A robot's linkage pins, four to a machine and 1,200 a year, are each drawn tight into a cast lever by an M10 screw in the pin's end, and this part lies under that screw's head. The lever's bore is 25 mm, the machined pad round it is 62 mm across, and the pin ends 2 mm below the pad. The screw's head is 16 mm across and pulls with 25 kN, all of which must reach the lever, one of which is aluminium; the joint hangs in the open in a dusty hall.

The screw's head is smaller than the lever's bore, so something has to bridge from one to the other. A flat steel disc does it.

At 42 mm across it stays well inside the 62 mm pad. It bears on about 830 mm² outside the bore, so 25 kN presses with 30 MPa, which the aluminium lever takes.

It is 6 mm thick and spans only 4.5 mm between the head's edge and the bore's. Its underside is flat, so the 2 mm gap over the pin stays open and the whole pull goes into the lever.

The hole is 11 mm, the normal clearance for M10. Turned and parted off from C45 bar, it needs no second set-up beyond breaking the edges by 0.5 mm.

The model, in build123d:

```python
"""Retainer."""

from build123d import *

LEAD_IN = 1
CLEAR = {3: 3.4, 4: 4.5, 5: 5.5, 6: 6.6, 8: 9, 10: 11, 12: 13.5, 16: 17.5, 20: 22}
RETAINER_D = 42
RETAINER_T = 6
RETAINER_SCREW = 10


def section(outside, inside=(), edge=LEAD_IN):
    """Half the section of a turned piece: steps (diameter, from z, to z) outside and inside, both rising, with its outer corners chamfered."""
    run = [(d / 2, z) for d, *ends in outside for z in ends] + [(d / 2, z) for d, *ends in reversed(inside or [(0, outside[0][1], outside[-1][2])]) for z in reversed(ends)]
    points = []
    for k, here in enumerate(Vector(p) for p in run):
        come, go = here - Vector(run[k - 1]), Vector(run[(k + 1) % len(run)]) - here
        size = min(edge, come.length / 3, go.length / 3)
        points += [here - come.normalized() * size, here + go.normalized() * size] if size > 0.1 and here.X and come.cross(go).Z > 0 else [here]
    return Plane.XZ * Face(Wire.make_polygon(points))


with BuildPart() as retainer:
    revolve(section([(RETAINER_D, 0, RETAINER_T)], [(CLEAR[RETAINER_SCREW], 0, RETAINER_T)], 0.5))

result = retainer.part
```
